A row of switchgear hangs on a steel top-hat rail inside a sheet-metal box. This part carries the rail off the box's back wall, so that cables can pass behind. Heights are from the wall's inner face, other positions from the rail's middle line.

- The rail's flat back, 27 mm wide over its bends, lies 24.5 mm above the wall.
- At the two ends of the rail an M4 screw comes through it from the front, 7.5 mm below the middle line, and needs a thread here. The support between them has no screw.
- The wall is 1 mm steel and must not be pierced.
- A fitter's screwdriver pushes toward the wall with 150 N, up to 42 mm above or 36 mm below the middle line.
- Dry indoor air.
- Three per box, 150,000 a year.

A top-hat bridge of HC340LA strip does the job in one piece. It is 18 mm wide and 24.5 mm high, with legs on 34 mm centres and feet that reach 32 mm either side of the middle for spot welds to the wall.

The thickness comes from the thrust. With 150 N in the middle of the top, the moment is 150 × 34 / 4 = 1,275 N·mm. At 2 mm the section modulus is 12 mm³ and the stress 106 MPa. At 1 mm it would be 425 MPa, past the sheet's yield.

A thrust 42 mm off the middle loads the near leg with 260 N and pulls the far one up with 110 N, so both feet need sound welds, and the bridge a test.

An end bridge is bent hardest by a thrust 36 mm below the middle line. The rail then tips about its lower edge and pulls on the screw, while the far leg holds against it with 84 N, 24.5 mm from the screw. That makes about 2,050 N·mm on the 12.6 mm of strip left beside the nut's hole (8.4 mm³), or 244 MPa. DC01 may yield from 140 MPa, so a bridge of it can stay bent. The strip is therefore HC340LA, which yields at 340 MPa or more. It is ordered no harder than HRB 80, so that the clinch nut still bites into it.

The strip is sheared and formed on a multi-slide with 2 mm inside bends. A 5.4 mm hole for an M4 clinch nut is drilled afterwards, because it lies under 4 mm from a bend.

The part in build123d (millimetres):

```python
"""Rail support, of HC340LA strip: in DC01 a thrust below the rail could leave it bent."""

import math
from build123d import *

SHEET = 1.0
ROW_Z = 90.5
CLINCH_HOLES = {4: 5.4, 5: 6.4}
RAIL_H = 7.5
RAIL_OUT = 33
RAIL_SCREW_Z = 83
SUPPORT_T, SUPPORT_W, SUPPORT_SPAN, SUPPORT_FOOT = 2, 18, 34, 15
SUPPORT_H = RAIL_OUT - RAIL_H - SHEET


def polar(radius, angle, about=(0, 0)):
    return about[0] + radius * math.cos(math.radians(angle)), about[1] + radius * math.sin(math.radians(angle))


def heading(a, b):
    return math.degrees(math.atan2(b[1] - a[1], b[0] - a[0]))


def disc(radius, at=(0, 0)):
    with BuildSketch() as sketch:
        with Locations(at):
            Circle(radius)
    return sketch.sketch


def strip(points, t, r=None):
    """The section of a strip of thickness t, bent along a middle line with the inside radius r."""
    ways = [heading(a, b) for a, b in zip(points, points[1:])]
    left, right, bends = [], [], []
    for point, before, after in zip(points, ways[:1] + ways, ways + ways[-1:]):
        turn = (after - before + 180) % 360 - 180
        for edge, side in ((left, 1), (right, -1)):
            edge.append(polar(t / 2 / math.cos(math.radians(turn / 2)), before + turn / 2 + 90 * side, point))
            if turn:
                bends.append((edge[-1], (r or t) + t * (turn * side < 0)))
    with BuildSketch() as sketch:
        Polygon(*right, *left[::-1], align=None)
        for corner, radius in bends:
            fillet(sketch.vertices().sort_by_distance((*corner, 0))[0], radius)
    return sketch.sketch


def prisms(sketches, start, end, draft, on):
    plane, way = on.offset(start), on.z_dir * math.copysign(1, end - start)
    solids = []
    for sketch in sketches if isinstance(sketches, list) else [sketches]:
        for face in sketch.faces():
            prism = Solid.extrude(plane * face, way * abs(end - start))
            walls = [wall for wall in prism.faces() if draft and abs(wall.normal_at().dot(way)) < 0.01]
            solids.append(prism.draft(walls, Plane(plane.origin, z_dir=way), draft) if draft else prism)
    return solids


def pad(sketches, start, end, draft=0, on=Plane.XY, mode=Mode.ADD):
    """Extrudes one sketch or several from start to end along a plane's normal; with draft they narrow toward the end."""
    add(prisms(sketches, start, end, draft, on), mode=mode)


def cut(sketches, start, end, draft=0, on=Plane.XY):
    pad(sketches, start, end, draft, on, Mode.SUBTRACT)


def pad_both(sketches, width, draft=0, on=Plane.XY, mode=Mode.ADD):
    """Extrudes to both sides of the plane, which in a moulding is the parting."""
    spans = ((0, width / 2), (0, -width / 2)) if draft else ((-width / 2, width / 2),)
    add([solid for start, end in spans for solid in prisms(sketches, start, end, draft, on)], mode=mode)


ALONG_X = Plane.YZ  # sketches in (Y, Z)
SUPPORT_SIDE = [(SUPPORT_SPAN / 2, SUPPORT_H - SUPPORT_T / 2), (SUPPORT_SPAN / 2, SUPPORT_T / 2), (SUPPORT_SPAN / 2 + SUPPORT_FOOT, SUPPORT_T / 2)]
SUPPORT = [*((-y, z) for y, z in SUPPORT_SIDE[::-1]), *SUPPORT_SIDE], SUPPORT_T, SUPPORT_W, SUPPORT_T

line, t, width, radius = SUPPORT
with BuildPart() as support:
    pad_both(strip(line, t, radius), width, on=ALONG_X)
    cut(disc(CLINCH_HOLES[4] / 2, (0, RAIL_SCREW_Z - ROW_Z)), SUPPORT_H - t, SUPPORT_H)

result = support.part
```
